A push key for a toy robot's chest, to be pressed by children; it must never rattle out or hold its switch down.

Work from the switch's axis, with zero depth 1.4 mm in front of the resting plunger. The plunger needs 1.6 N and moves 0.3 mm. The chest opening is a shield shape, from 8.2 mm below the axis to 10.6 above, about 16.6 wide just above the axis and narrower at both ends. Those sizes hold 4.9 mm out, and its sides close in outward by 3°. The guide round the opening ends 0.3 mm in front of zero. The chest surface lies about 5.6 mm out at the bottom of the key and 2.7 at the top. Two fixed sleeves, 10.5 mm in diameter at zero depth, pass beside it at 12.2 mm left and right and 9.4 mm up.

100,000 a year.

The key is trapped by a flange behind the chest wall. The flange is 1 mm thick and stands about 0.8 mm out from the foot of the cap, less beside the two sleeves. Its front lies at zero, so 0.3 mm of float remains before it meets the guide. Tolerances can use up that float before they press the switch.

A 2 mm stem reaches 1.4 mm back to the plunger. The cap follows the opening with 0.2 mm of play and the same 3° sides, which also let it leave a two-plate mould. Its top is part of a 56 mm radius sphere centred low, so it follows the falling chest and stands roughly 1 mm proud for a finger to find.

I mould it in ABS. The inside is hollow with walls of about 1.1 mm, to limit sink marks on the face. The stem is about 2.2 mm thick where it meets the face, twice the wall, so a small sink can still show over it. If the first mouldings show one, the stem must become a cross of 0.7 mm ribs. The flange is cut away round the two sleeves, with 0.15 mm to spare.

The model, in build123d:

```python
"""Setup key."""

import math
from functools import cache
from build123d import *

RIB_DRAFT = 0.7  # bosses and ribs
SHUT = 3  # openings, where steel shuts on steel
SETUP_KEY = [(0, 78.4, 0), (5.8, 78.4, 5.2), (8.2, 68.3, 2), (5.2, 60, 0.8), (0, 60, 0)]
SETUP_Z, POWER_Z, POWER_KEY = 68, 52, (9.6, 5.6)
KEY_SEAT = 26.1
KEY_LEVEL = 31
KEY_FLANGE = 1.0
KEY_WALL = 1.1
KEY_STEM = 2.0
SENSOR_X = 12.2
SENSOR_Z = 77.4
SENSOR_D = 8.2
MAIN_FACE = 20.4
SWITCH_H = 4.3


def tan(degrees):
    return math.tan(math.radians(degrees))


def both(points):
    """Each point and its mirror image across x = 0."""
    return [(s * p[0], *p[1:]) for p in points for s in (-1, 1)]


def whole(half, axis=0):
    """An outline from its half, which begins and ends on the line of symmetry; counter-clockwise."""
    other = [tuple(-v if i == axis else v for i, v in enumerate(p)) for p in half[-2:0:-1]]
    return (half + other)[:: -1 if axis else 1]


def oblong(x, y, length, width, r=0):
    return [(x + a * length / 2, y + b * width / 2, r) for a, b in ((-1, -1), (1, -1), (1, 1), (-1, 1))]


def moved(corners, dx, dy):
    return [(x + dx, y + dy, r) for x, y, r in corners]


def outline(corners, z=0.0, inset=0.0):
    """A wire through corners (x, y, radius), drawn in by inset."""
    ring = [(Vector(x, y, z), r) for x, y, r in corners]
    if sum(a.cross(b).Z for (a, _), (b, _) in zip(ring, ring[1:] + ring[:1])) < 0:
        ring.reverse()
    turns = []
    for (a, _), (p, r), (b, _) in zip(ring[-1:] + ring, ring, ring[1:] + ring[:1]):
        u, v = (p - a).normalized(), (b - p).normalized()
        bend = math.atan2(u.cross(v).Z, u.dot(v))
        if abs(bend) < 1e-6:
            continue
        inward = Vector(-u.Y - v.Y, u.X + v.X).normalized()
        p += inward * (inset / math.cos(bend / 2))
        r = max(r - math.copysign(1, bend) * inset, 0.15) if r else 0
        leg = r * math.tan(abs(bend) / 2)
        turns.append((p - u * leg, p + inward * math.copysign(r / math.cos(bend / 2) - r, bend), p + v * leg))
    edges = []
    for (a, m, b), (c, _, _) in zip(turns, turns[1:] + turns[:1]):
        if (a - b).length > 1e-6:
            edges.append(Edge.make_three_point_arc(a, m, b))
        edges.append(Edge.make_line(b, c))
    return Wire(edges)


def drafted(corners, z0, z1, draft=RIB_DRAFT, inset=0.0, level=None):
    """A prism from z0 to z1 that narrows toward z1; it has its drawn size at level (z0 if left out)."""
    level = z0 if level is None else level
    lean = tan(draft) * math.copysign(1, z1 - z0)
    if not draft:
        return Solid.extrude(Face(outline(corners, z0, inset)), (0, 0, z1 - z0))
    return Solid.make_loft([outline(corners, z, inset + lean * (z - level)) for z in (z0, z1)], ruled=True)


def turned(profile, at=(0, 0, 0), along=(0, 0, 1)):
    """A solid of revolution from (radius, length) points; a profile that ends off the axis is closed on it."""
    points = [(0, profile[0][1])] * bool(profile[0][0]) + list(profile) + [(0, profile[-1][1])] * bool(profile[-1][0])
    plane = Plane((*at, 0)[:3], x_dir=(0.6, 0.8, 0) if along[2] else (0, 0, -1), z_dir=along)
    face = Face(Wire.make_polygon([plane.from_local_coords((r, 0, h)) for r, h in points]))
    return Solid.revolve(face, 360, Axis(plane.origin, plane.z_dir))


def pin(at, d, z0, z1, draft=RIB_DRAFT):
    """A round of diameter d at z0 that widens toward z1."""
    return turned([(d / 2, z0), (d / 2 + abs(z1 - z0) * tan(draft), z1)], at[:2])


def chest_keys():
    return [whole(SETUP_KEY), oblong(0, POWER_Z, *POWER_KEY, POWER_KEY[1] / 2 - 0.1)]


def key_crown(high, crown_r, crown_at, wall=0.0):
    return Solid.make_sphere(crown_r - wall, Plane((*crown_at, high - crown_r), x_dir=(0, 0, -1), z_dir=(0, 1, 0)))


def key(corners, high, crown_r, crown_at, level, reach):
    """A push key: a hollow cap on a flange whose front is z = 0, and a stem that reaches down to its switch."""
    with BuildPart() as room:
        add(drafted(corners, -KEY_FLANGE - 0.5, high, SHUT, KEY_WALL, level))
        add(key_crown(high, crown_r, crown_at, KEY_WALL), mode=Mode.INTERSECT)
        add(pin((0, 0), KEY_STEM, -reach, high + 1), mode=Mode.SUBTRACT)
    with BuildPart() as p:
        add(drafted(corners, 0, high + 1, SHUT, 0, level))
        add(key_crown(high, crown_r, crown_at), mode=Mode.INTERSECT)
        fillet(p.faces().filter_by(GeomType.SPHERE).edges(), 0.5)
        add(drafted(corners, -KEY_FLANGE, 0, 0, -1.05))
        add(room.part, mode=Mode.SUBTRACT)
        add(pin((0, 0), KEY_STEM, -reach, 0))
    return p.part


CHEST_REACH = KEY_SEAT - MAIN_FACE - SWITCH_H
SETUP_CAP = (moved(chest_keys()[0], 0, -SETUP_Z), 32.4 - KEY_SEAT, 56, (0, -6), KEY_LEVEL - KEY_SEAT)


@cache
def make_setup_key():
    with BuildPart() as p:
        add(key(*SETUP_CAP, CHEST_REACH))
        add([pin(s, SENSOR_D + 2.6, -2, 0, 0) for s in both([(SENSOR_X, SENSOR_Z - SETUP_Z)])], mode=Mode.SUBTRACT)  # its flange clears the sleeves
    return p.part


result = make_setup_key()
```
